- Two per machine, 80 a year, one on each side of a harvester's outer boom. They join its tube to the knee.
- Origin at the knee pin, X along the boom, Y toward the tube.
- Tube: 120 wide and 220 high, axis at Y 270, starting at X −20.
- Bosses to be held: 100 in diameter at the origin, 85 at (−110, 270) for the link that swings the boom.
- A 30 mm pin at (60, 270) holds the telescope cylinder, 49 kN.
- Main boom plates stand 150 apart outside the cheeks.
- Head, boom and a stem of 250 kg at full reach, 3.9 m from the knee, bend it with 37 kN m.

Knee and link pins lie 292 mm apart, so 37 kN m means about 127 kN at each if the link pulls square, half of it per cheek. A flat plate on each side of the tube carries this directly. It is laser-cut S355, 12 mm thick. Over the 120 tube that makes 144, which leaves 3 mm to each main boom plate; 15 mm plates would rub.

Round the link's boss the edge has a radius of 72. The steel beside the hole is 58.6 × 12 mm, and 63 kN gives 90 MPa. Round the knee the radius is 75.

The plate runs 660 mm along the tube and narrows to a tip on the tube's axis, where bending stress is least, so the weld doesn't end at a highly stressed edge. The telescope's pin hole is reamed; the boss holes have 0.4 mm of play for welding.

The model, in build123d:

```python
"""Outer cheek."""

import math
from collections import namedtuple
from functools import cache
from build123d import *

S355 = "structural steel S355"
BLACK = "#17181c paint"
Z = Vector(0, 0, 1)
WELD_GAP = 0.4  # a boss or tube in its laser-cut hole
Pin = namedtuple("Pin", "d grip outlets", defaults=[(0,)])  # outlets: where a greased pin lets its grease out; not used here
Eye = namedtuple("Eye", "x y r")


def eye(centre, r):
    return Eye(*centre, r)


def outline(*nodes):
    """A face through corners (x, y), rounded corners (x, y, r) and eyes, round which the edge wraps."""
    pairs = list(zip(nodes, nodes[1:] + nodes[:1]))
    sense = -1 if sum(a[0] * b[1] - a[1] * b[0] for a, b in pairs) < -1e-6 else 1
    runs = []
    for a, b in pairs:
        ra, rb = (sense * n.r if isinstance(n, Eye) else 0 for n in (a, b))
        angle = math.atan2(b[1] - a[1], b[0] - a[0]) + math.asin((ra - rb) / math.dist(a[:2], b[:2]))
        way = Vector(math.cos(angle), math.sin(angle))
        runs.append([Vector(*a[:2]) + way.cross(Z) * ra, Vector(*b[:2]) + way.cross(Z) * rb, way])
    edges = []
    for node, before, after in zip(nodes, runs[-1:] + runs, runs):
        if len(node) == 3 and not isinstance(node, Eye):
            back = node[2] * math.tan(math.radians(before[2].get_angle(after[2])) / 2)
            before[1], after[0] = before[1] - before[2] * back, after[0] + after[2] * back
    for run, after in zip(runs, runs[1:] + runs):
        if (run[1] - run[0]).length > 1e-4:
            edges.append(Edge.make_line(run[0], run[1]))
        if (after[0] - run[1]).length > 1e-4:
            edges.append(Edge.make_tangent_arc(run[1], run[2], after[0]))
    return Face(Wire(edges))


def plate(thick, nodes, *holes, windows=()):
    """Flat plate about z = 0. nodes: its outline, or the diameter of a disc; holes: (diameter, place, place, ...)."""
    with BuildPart() as part:
        with BuildSketch(Plane.XY.offset(-thick / 2)):
            if isinstance(nodes, (int, float)):
                Circle(nodes / 2)
            else:
                add(outline(*nodes))
            if windows:
                add([outline(*window) for window in windows], mode=Mode.SUBTRACT)
            for d, *places in holes:
                with Locations(*places):
                    Circle(d / 2, mode=Mode.SUBTRACT)
        extrude(amount=thick)
    return part.part


pieces = {}


def title(make):
    return make.__name__.removeprefix("make_").replace("_", " ").capitalize()


def listed(**entry):
    def note(make):
        pieces[title(make)] = entry if "bought" in entry else {"folder": make.__name__.removeprefix("make_"), **entry}
        return cache(make)
    return note


def made(material, finish, **more):
    return listed(material=material, finish=finish, **more)


CHEEK = 12
OUTER_AXIS = 270
OUTER_WIDE = 120
OUTER_LINK_PIN, TELESCOPE_FOOT = (-110, OUTER_AXIS), 60
TELESCOPE_FOOT_PIN = Pin(30, OUTER_WIDE + 2 * CHEEK)
KNEE_BOSS_D = 100
LINK_BOSS_D = 85


@made(S355, BLACK)
def make_outer_cheek():
    return plate(CHEEK, (eye((0, 0), 75), (330, 175, 250), (520, 180, 40), (660, OUTER_AXIS, 25), (520, 362, 40), (-20, 385, 80), eye(OUTER_LINK_PIN, 72)),
                 (KNEE_BOSS_D + WELD_GAP, (0, 0)), (LINK_BOSS_D + WELD_GAP, OUTER_LINK_PIN), (TELESCOPE_FOOT_PIN.d, (TELESCOPE_FOOT, OUTER_AXIS)))


result = make_outer_cheek()
```
